A position switch 32 mm long is held on the rail of an air cylinder by this part, among weld spatter; 6,000 a year are needed. The rail is 7.8 mm wide with a 4 mm mouth between lips 0.8 mm thick, and under them lies a 1.8 mm nut bar with two M3 threads 18 mm apart; the fitter drives M3 × 14 socket screws from above, and their tips must stay clear of the rail's floor, 3 mm below its top. With the rail's top as datum, the switch is held against one side by an M3 screw at 11 mm height, 2 mm off the middle, that reaches 5.6 mm in, and a sheet shield rests at 18.5 mm and snaps in on the other side with a bead 0.45 mm deep at 4.8 mm.

Every feature except the screw holes runs along the rail, so the bracket is sawn from a 6063-T6 extrusion, drilled, tapped and anodised. It is a post 7.8 mm wide, 18.5 high and 32 long, the same length as the switch.

A tongue 3.7 mm wide and 0.5 deep enters the rail's mouth and keeps the post in line. The post stands on the lips while the nut bar pulls from below, so the lips are squeezed and not bent.

The rail screws sit in counterbores 6 mm wide and 7 deep. From there a 14 mm screw ends 0.5 mm above the rail's floor and still fills nearly all of the nut's thread. The heads lie deep inside, so the shield can cover them. The side hole is tapped M3 right through and passes between the two rail screws. A V groove in the other side, part of the extruded section, takes the shield's bead.

The model, in OpenSCAD:

```openscad
// Bracket.

$fn = 96;
eps = 0.01;

RAIL_W = 7.8;
RAIL_H = 3;
CASE_L = 32;
CASE_H = 21.5;
CASE_SCREW_X = -2;
CASE_SCREW_Y = 14;
M3_D = 3;
M3_CLEAR = 3.4;
M3_SINK_D = 6;
RAIL_SCREW_L = 14;
TONGUE_W = 3.7;
TONGUE_H = 0.5;
BRACKET_R = 0.8;
RAIL_SCREW_PITCH = 18;
RAIL_SCREW_GAP = 0.5;
SHIELD_T = 0.6;
SHIELD_PLAY = 0.3;
SHIELD_WALL = 12.5;
BEAD_FLANK = 1.7;
BEAD_ANGLE = 25;
CATCH_Y = CASE_H + SHIELD_T / 2 - SHIELD_WALL - BEAD_FLANK * cos(BEAD_ANGLE);
CATCH_DEPTH = BEAD_FLANK * sin(BEAD_ANGLE) + SHIELD_T / 2 * (1 / cos(BEAD_ANGLE) - 1) - SHIELD_PLAY;
CATCH_HALF = CATCH_DEPTH / tan(BEAD_ANGLE);

height = CASE_H - RAIL_H;

// The V that the shield's bead snaps into, seen along the rail, in a side at x = face.
module catch_groove(face, height) {
    polygon([
        [face - CATCH_DEPTH, height],
        [face, height - CATCH_HALF],
        [face + eps, height - CATCH_HALF],
        [face + eps, height + CATCH_HALF],
        [face, height + CATCH_HALF]
    ]);
}

// Seen along the rail: a post that stands on the rail's lips, with a tongue between them.
module bracket_section() {
    difference() {
        union() {
            hull() {
                translate([-RAIL_W / 2, 0])
                    square([RAIL_W, height - BRACKET_R]);
                for (side = [-1, 1])
                    translate([side * (RAIL_W / 2 - BRACKET_R), height - BRACKET_R])
                        circle(r = BRACKET_R);
            }
            translate([-TONGUE_W / 2, -TONGUE_H])
                square([TONGUE_W, TONGUE_H + eps]);
        }
        catch_groove(RAIL_W / 2, CATCH_Y - RAIL_H);
    }
}

module rail_screw_hole() {
    sink = CASE_H - RAIL_SCREW_GAP - RAIL_SCREW_L;
    translate([0, 0, -TONGUE_H - eps])
        cylinder(d = M3_CLEAR, h = height + TONGUE_H + 2 * eps);
    translate([0, 0, height - sink])
        cylinder(d = M3_SINK_D, h = sink + eps);
}

difference() {
    rotate([90, 0, 0])
        linear_extrude(CASE_L, center = true)
            bracket_section();
    for (side = [-1, 1])
        translate([0, side * RAIL_SCREW_PITCH / 2, 0])
            rail_screw_hole();
    translate([0, -CASE_SCREW_X, CASE_SCREW_Y - RAIL_H])
        rotate([0, 90, 0])
            cylinder(d = M3_D, h = RAIL_W + 2 * eps, center = true);
}
```
